This is the lower half of a removable water tank for a mopping robot. It holds most of 180 g of water, carries the wet cloth and slides in from the rear by hand. Volume: 60,000 a year.

Datum: floor, midway between the drive wheels; y forward.
- Chassis underside at z = 8. A keel on x = 0, 2.4 mm wide and down to z = 5.3, runs from y = −110 to −51.
- Bay wall at y = −109.9. At x = ±90 it has slots 6 mm wide, reaching to y = −99, with floors at z = 12.
- The bay is 221 mm wide and 40 mm deep; below z = 12 only 163 mm are free behind the wall.
- An ABS cover is joined watertight at z = 27.
- The cloth's upper face is at z = 3. It reaches from y = −68 to the rear and hangs on three hook strips, 50 × 10 mm.
- Two felt wicks, 6 mm across, feed it. The cover and its filler are airtight.
- The cloth must ride over 6 mm edges.

The cover is ABS and the joint must be watertight, so I mould this half in ABS too and weld them ultrasonically. The rim has a tongue 1.2 mm high with a 0.3 mm energy director on it.

Walls are 1.8 mm. A narrower sump drops to the cloth, and the wicks start low in it so that they drain it. They press into 5.4 mm holes. A 1 mm hole is the only air inlet: surface tension holds it shut up to 4 × 0.072 / 0.001 = 290 Pa, so only a drying cloth draws water.

One feature guides and the others carry. The groove has 0.25 mm of play on each side of the keel and a flared mouth. The 3 mm fins have 1.5 mm on each side in their slots, so they can't fight the keel.

A plate runs forward under the chassis and ends in a 25° ramp from 1 mm above the floor. It lifts the tank over edges and shields the cloth's front. The hook strips lie in recesses.

CAD program (CadQuery, mm):

```python
"""Tank body."""

import math
import cadquery as cq

WALL = 2
DRAFT = 0.6
ROOT_R = 1
SHUT_OFF = 3.6  # the lean of an edge where the mould's halves shut on each other
SHUT_LEAN = math.tan(math.radians(SHUT_OFF))
HALF, SIDE_R, CORNER_R = 150, 250, 110
CORNER = (math.sqrt(2 * (SIDE_R - CORNER_R) ** 2 - (SIDE_R - HALF) ** 2) - (SIDE_R - HALF)) / 2
BELLY = 8
SKIRT = 12
TANK_HALF, TANK_FRONT, TANK_SEAM, TANK_TOP, TANK_WALL = 110, -110, 27, 44.8, 1.8
TONGUE, WELD = 1.2, 0.3  # the seam's tongue, and the energy director on it, which melts down in the welding
SUMP_HALF, SUMP_INSET, CLOTH_T, MOP_FRONT = 80, 11.5, 3, -68
MOP_HALF = SUMP_HALF - (SKIRT - CLOTH_T - WALL) * SHUT_LEAN  # the sump's sides lean in to the cloth's plate
TAPE, TAPES = (50, 10, 0.6), [(42, -77), (-42, -77), (0, -129)]  # hook-and-loop strips
RAMP_ANGLE, RAMP_FOOT, RAMP_TOP = 25, 1, BELLY - 0.3  # lifts the mop over sills and rugs
RAMP_NOSE = MOP_FRONT + (RAMP_TOP - RAMP_FOOT) / math.tan(math.radians(RAMP_ANGLE))
KEEL_W = 2.4
KEEL_PLAY = 0.25
FIN_X = 90
FIN_T = 3
FIN_FRONT = -99
AIR_HOLE, AIR_HOLE_D = (15, -118), 1
WICKS = [(-38, -121), (38, -121)]
WICK_D = 6
WICK_L = 6


def polar(r, angle, centre=(0, 0)):
    return centre[0] + r * math.cos(math.radians(angle)), centre[1] + r * math.sin(math.radians(angle))


def outline(inset, half, front):
    """The robot's plan, set in; the part of it behind y = front and within half of the middle."""
    r = CORNER_R - inset
    start = math.degrees(math.atan2(CORNER, CORNER + SIDE_R - HALF)) - 90
    end = -math.degrees(math.acos((half - CORNER) / r))
    joint, middle, corner = [polar(r, angle, (CORNER, -CORNER)) for angle in (start, (start + end) / 2, end)]
    left = lambda p: (-p[0], p[1])
    return (
        cq.Sketch()
        .segment((-half, front), left(corner))
        .arc(left(middle), left(joint))
        .arc((0.0, inset - HALF), joint)
        .arc(middle, corner)
        .segment((half, front))
        .close()
        .assemble()
    )


def prism(sketch, z0, z1, draft=DRAFT):
    """The sketch at z0, extruded to z1; it narrows on the way by the draft."""
    solid = cq.Workplane().placeSketch(sketch).extrude(abs(z1 - z0), taper=draft)
    return (solid if z1 > z0 else solid.mirror("XY")).translate((0, 0, z0))


def slab(half, y0, y1, z0, z1):
    return cq.Workplane(origin=(0, y0, z0)).box(2 * half, y1 - y0, z1 - z0, centered=(True, False, False))


def tank_plan(inset, stock=0):
    return outline(inset, TANK_HALF - inset, TANK_FRONT - inset + stock)


def sump_plan(inset, stock=0):
    return outline(SUMP_INSET + inset, SUMP_HALF - inset, TANK_FRONT - 0.3 - inset + stock)


def ahead_of_tank(low):
    """The tank's front wall leans back, as it stands over the cloth's plate."""
    face = lambda z: TANK_FRONT - 0.05 - z * math.tan(math.radians(DRAFT))
    section = [(face(low), low), (0, low), (0, TANK_TOP), (face(TANK_TOP), TANK_TOP)]
    return cq.Workplane("YZ").polyline(section).close().extrude(HALF, both=True)


def sump_flanks(low):
    """Between the sump's leaning sides."""
    foot = SUMP_HALF - (SKIRT - low) * SHUT_LEAN
    section = [(-foot, low), (foot, low), (SUMP_HALF, SKIRT), (-SUMP_HALF, SKIRT)]
    return cq.Workplane("XZ").polyline(section).close().extrude(170)


def tank_corner():
    """A tapered chamfer on the right front corner, inside the shell."""
    corner = lambda y: [(TANK_HALF - 8, y + 4), (TANK_HALF, y), (HALF, y), (HALF, y + 4)]
    foot = TANK_FRONT - 0.2
    return (
        cq.Workplane(origin=(0, 0, SKIRT))
        .polyline(corner(foot))
        .close()
        .workplane(offset=TANK_SEAM - SKIRT)
        .polyline(corner(foot - 1.05))
        .close()
        .loft(ruled=True)
    )


def mop_ramp():
    """From just under the belly down to the cloth's front edge, which it shields."""
    run = lambda rise: rise / math.tan(math.radians(RAMP_ANGLE))
    plate, crest = CLOTH_T + WALL, RAMP_NOSE - 4
    section = [
        (MOP_FRONT, RAMP_FOOT),
        (MOP_FRONT + run(0.5), RAMP_FOOT),
        (RAMP_NOSE, RAMP_TOP - 0.5),
        (RAMP_NOSE, RAMP_TOP),
        (crest, RAMP_TOP),
        (crest - run(RAMP_TOP - plate), plate),
        (MOP_FRONT, plate),
    ]
    mop_plan = outline(SUMP_INSET, MOP_HALF, RAMP_NOSE + 1).vertices(">Y").fillet(8)
    ramp = cq.Workplane("YZ").polyline(section).close().extrude(HALF, both=True)
    return ramp.intersect(prism(mop_plan, RAMP_FOOT, BELLY))


def room(plan, z0, z1):
    """A room inside the tank, with round corners and a rounded floor."""
    rounded = plan.vertices("<X or >X").fillet(ROOT_R + 0.4)
    return prism(rounded, z0, z1, draft=1).faces("<Z").edges().fillet(ROOT_R)


plate, groove, tape_top = CLOTH_T + WALL, KEEL_W / 2 + KEEL_PLAY, CLOTH_T + 2 * TAPE[2]
tank = prism(tank_plan(0.1, 1), TANK_SEAM, SKIRT)
# tongue and energy director of the ultrasonic weld
tank = (
    tank.union(prism(tank_plan(1.1), TANK_SEAM, TANK_SEAM + TONGUE, 0))
    .union(prism(tank_plan(1.2), TANK_SEAM + TONGUE, TANK_SEAM + TONGUE + WELD, 40))
    .cut(prism(tank_plan(1.55), TANK_SEAM + TONGUE + WELD, TANK_SEAM + TONGUE, 40))
)
# the sump, with a rounded root where it meets the tank's floor
corner = tank_corner()
tank = (
    tank.union(prism(sump_plan(0, 1), SKIRT, CLOTH_T).intersect(sump_flanks(0)))
    .cut(ahead_of_tank(0))
    .cut(corner)
    .cut(corner.mirror("YZ"))
)
tank = tank.edges(
    cq.selectors.BoxSelector(
        (-SUMP_HALF - 0.5, -HALF + 10, SKIRT - 0.01), (SUMP_HALF + 0.5, TANK_FRONT - 3, SKIRT + 0.01)
    )
).fillet(ROOT_R)

# the plate that carries the cloth, with its ramp, and ribs that bear on the belly
tank = tank.union(slab(MOP_HALF, TANK_FRONT - 3, MOP_FRONT, CLOTH_T, plate))
tank = tank.edges(cq.selectors.NearestToPointSelector((0, TANK_FRONT - 0.1, plate))).fillet(ROOT_R)
tank = tank.union(mop_ramp())
ribs = (
    cq.Workplane(origin=(0, 0, plate))
    .pushPoints([(SUMP_HALF - 7, MOP_FRONT - 22), (7 - SUMP_HALF, MOP_FRONT - 22)])
    .rect(1.4, 34)
    .extrude(RAMP_TOP - plate)
)
tank = tank.union(ribs)

# the groove for the keel, with a flared mouth
flare = [(groove, RAMP_NOSE - 8), (groove, RAMP_NOSE - 4), (groove + 4, RAMP_NOSE + 1)]
mouth = cq.Workplane().polyline(flare + [(-x, y) for x, y in reversed(flare)]).close().extrude(BELLY)
tank = (
    tank.union(slab(groove + 1.6, TANK_FRONT - 0.8, RAMP_NOSE - 4, plate, RAMP_TOP))
    .cut(slab(groove, TANK_FRONT, RAMP_NOSE, plate, BELLY))
    .cut(mouth)
)

# fins with tapered noses
flank = [(FIN_T / 2, TANK_FRONT - 1), (FIN_T / 2, FIN_FRONT - 3), (FIN_T / 2 - 0.8, FIN_FRONT)]
fin = (
    cq.Workplane(origin=(FIN_X, 0, SKIRT))
    .polyline(flank + [(-w, y) for w, y in reversed(flank)])
    .close()
    .extrude(TANK_SEAM - 1 - SKIRT, taper=DRAFT)
)
tank = tank.union(fin).union(fin.mirror("YZ"))

tank = tank.cut(room(tank_plan(TANK_WALL + 0.1), TANK_SEAM + TONGUE, SKIRT + TANK_WALL))
tank = tank.cut(room(sump_plan(TANK_WALL, -0.2), SKIRT + TANK_WALL + ROOT_R, CLOTH_T + TANK_WALL))

# recesses for the hook strips
tape_pads = (
    cq.Workplane(origin=(0, 0, CLOTH_T + 1))
    .pushPoints(TAPES)
    .rect(TAPE[0] + 4, TAPE[1] + 4.4)
    .extrude(tape_top + TANK_WALL - CLOTH_T - 1)
    .edges("|Z")
    .fillet(1.5)
)
tape_recesses = (
    cq.Workplane(origin=(0, 0, CLOTH_T))
    .pushPoints(TAPES)
    .rect(TAPE[0] + 0.4, TAPE[1] + 0.4)
    .extrude(2 * TAPE[2])
)
tank = tank.union(tape_pads).cut(tape_recesses)

wick_bosses = (
    cq.Workplane(origin=(0, 0, CLOTH_T + 1))
    .pushPoints(WICKS)
    .circle((WICK_D + 2.6) / 2)
    .extrude(plate + 1.2 - CLOTH_T - 1, taper=DRAFT)  # low, so that the wicks drain the sump
)
wick_holes = cq.Workplane(origin=(0, 0, CLOTH_T)).pushPoints(WICKS).circle((WICK_D - 0.6) / 2).extrude(WICK_L)
tank = tank.union(wick_bosses).cut(wick_holes)
# Air gets in only here, through the cloth and against 290 Pa of surface tension: a drying cloth draws water, a wet one stops it
tank = tank.cut(cq.Workplane(origin=(*AIR_HOLE, CLOTH_T)).circle(AIR_HOLE_D / 2).extrude(plate - CLOTH_T))

result = tank
```
